Two forward cameras in a drone's nose measure distance together, so their aim to each other must not shift; this part holds both and also ties the nose shell to the frame. The datum is the point midway between the lens axes, on the plane of the cameras' backs: the axes lie 27.2 mm to each side, the camera bodies are 8 mm across, two nose bosses for 1.7 mm screws end on the same plane 11.5 mm to each side and 0.7 mm up, and two upright frame bosses, also for 1.7 mm screws, stand 26.5 mm to each side and 19.3 mm behind, with their tops 0.7 mm below the datum. A compass chip of 4.4 x 8 mm needs a seat between plane and frame boss on one side, there is room for 33 mm to each side, 5 mm up and 4 mm down, except that the nose's wall slopes across each upper corner, from 5 mm up at 29.9 mm out to 2 mm up at 33 mm out, and the yearly need is 30,000.

Aim matters here more than strength. One aluminium die casting is far stiffer than a plastic moulding of the same size, and it puts both cameras on a single face.

That face is the front of a plate 62.4 mm wide and 1.5 mm thick, which also meets the nose bosses. It is 7.6 mm high behind the cameras and 1 mm lower in the middle.

Two feet run back 20.6 mm to the frame bosses. They are 5.2 mm wide and 1.5 mm thick at their ends and grow toward the plate by 1.2° on every side. That makes them strongest at the root and lets the die open fore and aft. A 0.5 mm fillet runs round each root, because a casting tends to crack in a sharp inside corner. The compass fits on top of one foot.

Four 2 mm holes, drilled after casting, clear the 1.7 mm screws.

CAD program (build123d, mm):

```python
"""Vision bracket. Keeps the two forward cameras in line, and ties the nose to the frame.

x runs across, y rearward and z up; the brief's datum lies at (0, -117.3, 68.7).
"""

import functools
import math
from build123d import *

DRAFT = 1.0
RIB_DRAFT = 0.7
CAST_DRAFT = 2.5
COVE = 0.5  # inside corners, where the feet meet the plate
CLEAR = 2.0
VISION_X = 27.2
VISION_BACK, VISION_BRACKET_T, VISION_FOOT_T, VISION_FOOT_DRAFT = -117.3, 1.5, 1.7, 1.2
VISION_SCREW, VISION_FOOT = (11.5, 69.4), (26.5, -98, 68)
CUT = Mode.SUBTRACT
LOW = (Align.CENTER, Align.CENTER, Align.MIN)
AHEAD = Plane.XZ  # outlines in x and z, heights along -y


def tan(degrees):
    return math.tan(math.radians(degrees))


def both(places):
    """Each place, and its mirror image on the other side."""
    return [(side * p[0], *p[1:]) for p in places for side in (1, -1)]


def whole(half):
    """A symmetric outline from its right half."""
    return [*half, *((-p[0], *p[1:]) for p in half[::-1] if p[0])]


def rectangle(x0, x1, y0, y1):
    return [(x0, y0), (x1, y0), (x1, y1), (x0, y1)]


def outline(points, radius=0.0, plane=Plane.XY):
    """A closed outline on a plane. Its corners are rounded by radius, or by a point's third number."""
    at, corners = [plane.from_local_coords(p[:2]) for p in points], []
    for a, p, b, given in zip([at[-1], *at], at, [*at[1:], at[0]], points):
        r, u, v = given[2] if len(given) > 2 else radius, (a - p).normalized(), (b - p).normalized()
        half = math.radians(u.get_angle(v)) / 2
        corners.append((p + u * (r / math.tan(half)), p + (u + v).normalized() * (r / math.sin(half) - r), p + v * (r / math.tan(half))) if r else (p,))
    edges = []
    for corner, following in zip(corners, [*corners[1:], corners[0]]):
        edges += [Edge.make_three_point_arc(*corner)] if len(corner) > 1 else []
        edges += [Edge.make_line(corner[-1], following[0])] if (corner[-1] - following[0]).length > 1e-6 else []
    return Wire(edges)


def prism(points, z0, z1, radius=0.0, plane=Plane.XY, draft=DRAFT, mode=Mode.ADD, twin=False, end_radius=0.0):
    """Extrudes an outline from z0 to z1 in the part being built, narrowing by its draft. twin: also on the other side of x = 0."""
    way = plane.z_dir * math.copysign(1, z1 - z0)
    solid = extrude(Face(outline(points, radius, plane.offset(z0))), abs(z1 - z0), way, taper=draft, mode=Mode.PRIVATE)
    if end_radius:
        solid = solid.solid().fillet(end_radius, solid.faces().sort_by(Axis((0, 0, 0), way))[-1].edges())
    add([solid, solid.mirror(Plane.YZ)] if twin else solid, mode=mode)


def block(x0, x1, y0, y1, z0, z1, **how):
    prism(rectangle(x0, x1, y0, y1), z0, z1, **how)


def posts(places, d, z0, z1, plane=Plane.XY, draft=RIB_DRAFT, mode=Mode.ADD):
    """Round bosses or cored holes in the part being built, d across at z0 and narrowing toward z1."""
    with Locations(*[plane.location * Location((p[0], p[1], z0), (0 if z1 > z0 else 180, 0, 0)) for p in places]):
        if draft:
            Cone(d / 2, d / 2 - abs(z1 - z0) * tan(draft), abs(z1 - z0), align=LOW, mode=mode)
        else:
            Cylinder(d / 2, abs(z1 - z0), align=LOW, mode=mode)


def holes(places, d, z0, z1, plane=Plane.XY, draft=0.0):
    posts(places, d, z0, z1, plane, draft, CUT)


@functools.cache
def vision_bracket_casting():
    x, y, z = VISION_FOOT
    back = VISION_BACK + VISION_BRACKET_T
    with BuildPart() as casting:
        prism(whole([(VISION_X + 4, 65.4), (VISION_X + 4, 70.5), (VISION_X + 1.2, 73), (16, 73), (14, 72)]), -back, -VISION_BACK, 0.6, AHEAD, CAST_DRAFT)
        block(x - 2.6, x + 2.6, z + 0.08, z + VISION_FOOT_T - 0.08, -y - 2.8, 0.5 - back, radius=0.3, plane=AHEAD, draft=-VISION_FOOT_DRAFT, twin=True)
        fillet(casting.edges(Select.NEW), COVE)  # round the feet's roots
    return casting.part


with BuildPart() as bracket:
    add(vision_bracket_casting())
    holes(both([VISION_SCREW]), CLEAR, -VISION_BACK - VISION_BRACKET_T, -VISION_BACK, AHEAD)
    holes(both([VISION_FOOT]), CLEAR, VISION_FOOT[2] - 1, VISION_FOOT[2] + 3)

result = bracket.part
```
